If someone steps on the end of the robot's front bumper, its rail would twist off the floor it hangs from. A stay on the right must tie the rail to the frame's side wall.

Datum: x from the robot's centreline, y ahead of the wheel axle, z above the road. The wall's outer face is at x 150 and ends at y 75. Two M6 screws come through it at y 55, z 84 and 215. The rail's upright has its back at y 117, from z 56 to 96, with M5 screws at x 166 and 186, z 68.

An axle flange of 42 radius sits on the wall round y 0, z 100. The tyre starts at x 220. The rail's floor leg lies below z 56.

The step puts about 900 N down on the rail's two screws. Road spray reaches the stay. 200 a year of this hand.

Wall and rail stand square to each other, so the stay is one 3 mm 5052-H32 blank with a single bend, laser-cut and folded.

The wall leg lies on the frame from y 45 and clears the axle's flange by 3 mm. It rises as a gusset to z 225 to reach the upper screw. That height does the work: 900 N acts 62 mm ahead of the wall's screws, and with these 131 apart each sees only 900 × 62 / 131 = 426 N fore and aft, besides its share of the 900 N.

The front leg turns outward behind the rail and ends at x 196, 10 past the last screw and 24 short of the tyre. It stands from z 59 to 96, 3 mm above the rail's floor leg, so it seats on the upright alone.

The gusset's sloping edge runs from the upper screw down to the bend, and its top corners are rounded by 6. Holes are 6.6 and 5.5.

The model, in CadQuery:

```python
"""Right stay. Here y starts 215 behind the wheel axle, so the brief's y 0 is y 215; x and z are the brief's."""

import cadquery as cq

CLEAR = {2.5: 2.9, 3: 3.4, 4: 4.5, 5: 5.5, 6: 6.6, 8: 9}  # clearance holes, ISO 273 medium

TRAY_X = 150
TRAY_Z = 56
TRAY_FRONT = 290
BULKHEAD_BOLT_Z = (84, 215)
BULKHEAD_NUT_Y = 16
BULKHEAD_SEAL_T = 4
BULKHEAD_BOLTS = [(TRAY_FRONT - BULKHEAD_SEAL_T - BULKHEAD_NUT_Y, z) for z in BULKHEAD_BOLT_Z]

BUMPER_Y = 335
BUMPER_T = 3
EDGE_TOP = 100
STAY_SCREWS, STAY_EDGE = [(x, 68) for x in (166, 186)], 10  # through stay and rail into the bumper's back

y, top = BULKHEAD_BOLTS[-1]
front, low, high = BUMPER_Y - BUMPER_T, TRAY_Z + BUMPER_T, EDGE_TOP - 4
tip, rear, knee = STAY_SCREWS[-1][0] + STAY_EDGE, y - STAY_EDGE, front - 3.5 * BUMPER_T
inside, outside = BUMPER_T, 2 * BUMPER_T  # bend radii

# folded sheet
gusset = (
    cq.Workplane("XY", origin=(0, 0, low))
    .moveTo(TRAY_X, rear)
    .lineTo(TRAY_X, front - outside)
    .tangentArcPoint((outside, outside))
    .lineTo(tip, front)
    .lineTo(tip, front - BUMPER_T)
    .lineTo(TRAY_X + BUMPER_T + inside, front - BUMPER_T)
    .tangentArcPoint((-inside, -inside))
    .lineTo(TRAY_X + BUMPER_T, rear)
    .close()
    .extrude(high - low)
)

# upright against the tray wall
upright = (
    cq.Workplane("YZ", origin=(TRAY_X, 0, 0))
    .polyline([(rear, high), (knee, high), (y + STAY_EDGE, top + STAY_EDGE), (rear, top + STAY_EDGE)])
    .close()
    .extrude(BUMPER_T)
    .edges("|X")
    .edges(">Z")
    .fillet(6)
)

bolt_holes = (
    cq.Workplane("YZ", origin=(TRAY_X, 0, 0))
    .pushPoints(BULKHEAD_BOLTS)
    .circle(CLEAR[6] / 2)
    .extrude(BUMPER_T)
)
screw_holes = (
    cq.Workplane("XZ", origin=(0, BUMPER_Y, 0))
    .pushPoints(STAY_SCREWS)
    .circle(CLEAR[5] / 2)
    .extrude(2 * BUMPER_T)
)

result = gusset.union(upright).cut(bolt_holes).cut(screw_holes)
```
